A sealed, self-cooled servo motor needs a body that holds its stator between two end shields and sheds most of 300 W to air at 40 °C. Distances run back from the front shield's seat.

- Rear shield's seat at 160.
- Shield spigots 161.92 (front) and 159.92 (rear), 7 long, with O-rings.
- Four M8 screws at each end, on a 186 circle at 33°, 123°, 213° and 303° seen from behind, reaching 14 in.
- Stator 162.25 ± 0.06 outside, from 22 to 122. It must hold 71.6 N m at 100 °C.
- Four M12 screws, heads 18, pass outside at ±70.7 both ways.
- On top: a 5 mm pin at 117 clocks the stator; an M5 earth screw at 126, 9 left of centre seen from behind; a connector block 46.3 square centred at 135, with four M3 screws on a 34.9 square reaching 5.6; three leads with 8 mm lugs, passing at 140.5.
- Room: 180 square.
- 12,000 a year.

The section hardly changes over 160 mm and wants cooling grooves, so I extrude it in 6063-T6 and bore it in one chucking. No draft is needed.

The outside is 178 square. Its corners are cut back to 60 from the axis for the M12 heads, and a 10 mm radius in each relief keeps 8 mm of wall there. Fourteen grooves, 5 wide, run down the two sides. They deepen from 3.5 to 15 as the bore curves away, and leave over 6 mm behind them. The deepest is left out beside each M8 thread in the sides.

The housing misses its cooling need. At 100 °C its 0.11 m² of outside gives still air about 14 W/m²K, so 0.11 x 14 x 60 = 92 W, and the narrow grooves add perhaps 10 W. That is a third of the 300 W, and 180 square has no room for twice the surface. The other 200 W must leave through the front shield. So the motor's full rating holds only on a mounting plate that takes them: in aluminium 550 x 550 x 30, painted but for the motor's seat, whose two faces of 0.6 m² shed 200 W at about 33 K above the air, at 10 W/m²K. Left bare, it would give only about half of that. On the way there, the housing's 73 cm² of wall drops about 10 K over the 72 mm from the stator's middle, and the shield with its two joints perhaps 15 K. That makes 33 + 10 + 15 = 58 K, just within the 60. The plate belongs to the machine that the motor drives, so I ask the rating label's designer to print its size, metal and paint beside the rated power, and that the motor must be derated without it.

The bore is 162, so the stator shrinks in by 0.25. Heating the housing to 150 °C opens it by about 0.48. At 122 the bore steps down to 160, which stops the stack. The M8 threads are 17 deep.

On top, a window of 28 x 18 passes the leads. Window, pin and earth hole all lie under the connector block. The block's M3 threads are 6.5 deep and stay blind.

CAD program (CadQuery, mm):

```python
"""Housing, with Z running back from the front shield's seat and Y up.

The stations below count from the motor's mounting face, HOUSING_Z ahead of that seat.
"""

from math import cos, radians, sin, sqrt, tan
import cadquery as cq

HOUSING_Z = 20
STACK_Z, STACK_L = 42, 100
BLOCK_Z = 155
REAR_Z = 180
DRAFT_IN = 3
LEAD_IN = 0.5
PITCH = {2.5: 0.45, 3: 0.5, 4: 0.7, 5: 0.8, 8: 1.25, 12: 1.75}
TAP_DRILL = {2.5: 2.05, 3: 2.5, 4: 3.3, 5: 4.2, 8: 6.8, 12: 10.2}
SCREW_CIRCLE, SCREW_ANGLE = 186, 33
BODY, RELIEF, RELIEF_R, EDGE_R = 178, 60, 10, 3
HOUSING_L = REAR_Z - HOUSING_Z
FLUTE_W, FLUTE_FIRST, FLUTE_PITCH = 5, 19, 10
FLUTE_DEPTHS = (3.5, 6, 10, 15)
STATOR_D, REAR_BORE = 162, 160
SHOULDER_AT = STACK_Z + STACK_L - HOUSING_Z
SCREW_THREAD, BLOCK_THREAD = 17, 6.5
WINDOW, WINDOW_R, WINDOW_Z = (28, 18), 4.5, 162
EARTH_AT, EARTH_THREAD = (-9, 146), 5  # x, z
PIN_D = 5
PIN_Z = 137
POWER = dict(flange=44.5, holes=34.9, thread=38.1, front=21, back=34.9, cutout=35.7)  # MS3102, shell 24


def on_circle(d, count, start=0):
    """Points evenly spaced on a pitch circle."""
    return [(d / 2 * cos(a), d / 2 * sin(a)) for a in (radians(start + 360 * k / count) for k in range(count))]


def on_square(side):
    return on_circle(side * sqrt(2), 4, 45)


def lean(height, angle=DRAFT_IN):
    """How far a drafted wall leans over its height."""
    return height * tan(radians(angle))


SCREWS = on_circle(SCREW_CIRCLE, 4, SCREW_ANGLE)


def on_top(y, z, x=0):
    """A workplane on an upward face, its Z pointing up."""
    return cq.Workplane(cq.Plane(origin=(x, y, z), xDir=(1, 0, 0), normal=(0, 1, 0)))


def turned(*points):
    """A closed outline of (radius, z) points, revolved about Z."""
    return cq.Workplane("XZ").polyline(points).close().revolve(360, (0, 0, 0), (0, 1, 0))


def drill_depth(size, thread):
    return thread + 3 * PITCH[size]


def tapped_hole(size, thread):
    """The room of a blind tapped hole, from z = 0 down, with the drill's point."""
    core, depth = TAP_DRILL[size] / 2, drill_depth(size, thread)
    return turned((0, 0), (size / 2, 0), (size / 2, -thread), (core, -thread), (core, -depth), (0, -depth - lean(core, 20)))


def inside_of(outline):
    return turned(*outline, (0, outline[-1][1]), (0, outline[0][1]))


def body_block():
    """The square of the housing, its corners relieved for the mounting bolts."""

    def is_outer(edge):
        at = edge.Center()
        return max(abs(at.x), abs(at.y)) > RELIEF + 1

    return (
        cq.Workplane("XY")
        .rect(BODY, 2 * RELIEF)
        .extrude(HOUSING_L)
        .union(cq.Workplane("XY").rect(2 * RELIEF, BODY).extrude(HOUSING_L))
        .edges("|Z")
        .filter(is_outer)
        .fillet(EDGE_R)
        .edges("|Z")
        .filter(lambda e: not is_outer(e))
        .fillet(RELIEF_R)
    )


def fluted_block():
    """The extruded section. Beside each screw the deepest flute is left out."""
    flutes = [(side * (FLUTE_FIRST + k * FLUTE_PITCH), depth) for side, depths in ((1, FLUTE_DEPTHS[:-1]), (-1, FLUTE_DEPTHS)) for k, depth in enumerate(depths)]
    block = body_block()
    for y, depth in flutes:
        flute = cq.Workplane("XY").rect(2 * depth, FLUTE_W).extrude(HOUSING_L).edges("|Z").fillet(2)
        block = block.cut(flute.translate((BODY / 2, y, 0))).cut(flute.translate((-BODY / 2, -y, 0)))
    return (
        block.edges("|Z")
        .filter(lambda e: abs(e.Center().x) > BODY / 2 - 0.1 and abs(e.Center().y) < RELIEF - 2 * EDGE_R)
        .fillet(1)
    )


def housing_bore():
    """The turned bore as (radius, z), from the front: the stator's seat ends at a shoulder."""
    seat, rear = STATOR_D / 2, REAR_BORE / 2
    return [(seat + LEAD_IN, 0), (seat, 1.5), (seat, SHOULDER_AT), (rear, SHOULDER_AT)]


def housing_lead_in():
    return [(REAR_BORE / 2 + LEAD_IN, HOUSING_L), (REAR_BORE / 2, HOUSING_L - 1.5)]


top = BODY / 2
housing = fluted_block().cut(inside_of(housing_bore() + housing_lead_in()[::-1]))

screw_hole = tapped_hole(8, SCREW_THREAD)
for x, y in SCREWS:
    housing = housing.cut(screw_hole.mirror("XY").translate((x, y, 0)))
    housing = housing.cut(screw_hole.translate((x, y, HOUSING_L)))

# lead window, earth thread, the pin's hole and the block's threads
window = on_top(top, WINDOW_Z - HOUSING_Z).rect(*WINDOW).extrude(-top / 4).edges("|Y").fillet(WINDOW_R)
earth = on_top(top, EARTH_AT[1] - HOUSING_Z, EARTH_AT[0]).circle(EARTH_THREAD / 2).extrude(-top / 4)
pin = on_top(top, PIN_Z - HOUSING_Z).circle(PIN_D / 2).extrude(-top / 4)
block_hole = tapped_hole(3, BLOCK_THREAD).val()
block_holes = (
    on_top(top, BLOCK_Z - HOUSING_Z)
    .pushPoints(on_square(POWER["holes"]))
    .eachpoint(lambda loc: block_hole.moved(loc), True)
)
housing = housing.cut(window).cut(earth).cut(pin).cut(block_holes)

result = housing
```
